Six needles have to move together, 13 mm to and fro, under an air cylinder. This block holds them; a yoke screwed to its outer face drives it and covers the needle heads, the upper three only in part.

Datum: a point on that face, 13 mm below the cylinder's axis. Needle centres (right seen from outside, up) in mm: -5.6, 3.4 and 12.4 at -4.6; -10.3, -1.3 and 7.7 at 1.4. The shanks are 2 mm, and the heads 2.8 x 1 mm. Fixed guides set the needles' true position.

The yoke brings an M3 screw at (0, -2), 9 mm deep, and two 2 mm dowels at (±8, -2), 3 mm deep.

The cylinder passes above: a belly 17 mm wide down to 3.3, and flat shoulders at 5.5. A fixed body comes within 33 mm of the datum face. When it draws them back, the needles load the block with up to 121 N in all. Quantity is 1,000 a year.

Six holes, a thread and two dowel holes must agree with each other, so all are cut from the outer face in one setting. The block is milled from 6061 bar and anodised; 121 N is a light load for it.

The needle holes are 2.2 mm, which lets the 2 mm shanks float and follow their guides. Each head drops into a pocket 3 mm across and 1.15 mm deep, so it has 0.15 mm of play and isn't clamped.

A channel, 18 mm wide with its floor at 3, clears the cylinder's belly by 0.3 mm below and 0.5 mm at each side. Two of the upper needle holes come within 0.6 mm of it. Round pockets there would leave a skin under 0.2 mm, so the upper pockets are slots, open to the top.

The block is 16.5 mm long, enough for the 10 mm thread and its run-out, and stays 16.5 mm from the fixed body.

The model, in CadQuery:

```python
"""Needle block. z = 0 is its inner face; the brief's datum is on the outer face, at (0, 0, BLOCK_L)."""

import math
import cadquery as cq

EDGE = 0.5  # chamfer on outside edges
MOUTH = 0.3
DRILL_POINT = 140
M3 = 3
M3_CORE = 2.5
RUN_OUT = 1  # tap drill beyond an M3 thread
DOWEL_D = 2
DOWEL_DRILL = 1.9
DOWEL_REAMED, DOWEL_DRILLED = 3.4, 4  # depths
NEEDLE_PITCH, NEEDLES_IN_ROW = 9, 3
LOW_ROW, HIGH_ROW = (3.4, -4.6), (-1.3, 1.4)  # the middle needle of each row
LOW_NEEDLES, HIGH_NEEDLES = ([(x + (k - 1) * NEEDLE_PITCH, y) for k in range(NEEDLES_IN_ROW)] for x, y in (LOW_ROW, HIGH_ROW))
WIDTH = 29
CARRIER_UNDER, BLOCK_TOP, BLOCK_L = -8.5, 5, 16.5
CHANNEL_W, CHANNEL_FLOOR, CHANNEL_R = 18, 3, 2  # clears the barrel's belly
FLOAT_D = 2.2  # the needles float in the block, and take their places from the guides
POCKET_D, POCKET_DEPTH = 3, 1.15  # room for a needle's head
BLOCK_SCREW = (0, -2)
BLOCK_THREAD = 10
BLOCK_DOWELS = [(-8, BLOCK_SCREW[1]), (8, BLOCK_SCREW[1])]


def point_length(d):
    return d / 2 / math.tan(math.radians(DRILL_POINT / 2))


def turned(*outline):
    """The solid of a half section, given as (radius, z)."""
    return cq.Workplane("XZ").polyline(outline).close().revolve(360, (0, 0), (0, 1))


def hole(*steps, mouth=MOUTH):
    """A hole down from z = 0 in steps of (diameter, depth), with a chamfer at its mouth and the drill's point at its end."""
    radius = steps[0][0] / 2
    outline, top = [(0, 0), *([(radius + mouth, 0)] if mouth else [])], mouth
    for d, depth in steps:
        outline += [(d / 2, -top), (d / 2, -depth)]
        top = depth
    return turned(*outline, (0, -top - point_length(steps[-1][0])))


def tapped_m3(depth, run_out=RUN_OUT):
    return hole((M3, depth), (M3_CORE, depth + run_out))


def dowel_hole(d):
    return hole((d, DOWEL_REAMED), (DOWEL_DRILL, DOWEL_DRILLED))


block = (
    cq.Workplane(origin=(0, CARRIER_UNDER, 0))
    .box(WIDTH, BLOCK_TOP - CARRIER_UNDER, BLOCK_L, centered=(True, False, False))
    .edges("|Z")
    .chamfer(EDGE)
    .faces("|Z")
    .edges()
    .chamfer(EDGE)
)
channel = (
    cq.Workplane(origin=(0, CHANNEL_FLOOR, 0))
    .box(CHANNEL_W, CHANNEL_W, BLOCK_L, centered=(True, False, False))
    .edges("|Z")
    .fillet(CHANNEL_R)
)
block = block.cut(channel)

# pockets for the needles' heads; those of the high row open to the top
outer_face = cq.Workplane(origin=(0, 0, BLOCK_L))
low_pockets = outer_face.pushPoints(LOW_NEEDLES).circle(POCKET_D / 2).extrude(-POCKET_DEPTH)
high_pockets = (
    outer_face.pushPoints([(x, BLOCK_TOP) for x, y in HIGH_NEEDLES])
    .slot2D(2 * (BLOCK_TOP - HIGH_ROW[1]) + POCKET_D, POCKET_D, 90)
    .extrude(-POCKET_DEPTH)
)
block = block.cut(low_pockets).cut(high_pockets)

for x, y in LOW_NEEDLES + HIGH_NEEDLES:
    block = block.cut(hole((FLOAT_D, BLOCK_L), mouth=0).translate((x, y, BLOCK_L)))
block = block.cut(tapped_m3(BLOCK_THREAD).translate((*BLOCK_SCREW, BLOCK_L)))
for x, y in BLOCK_DOWELS:
    block = block.cut(dowel_hole(DOWEL_D).translate((x, y, BLOCK_L)))

result = block
```
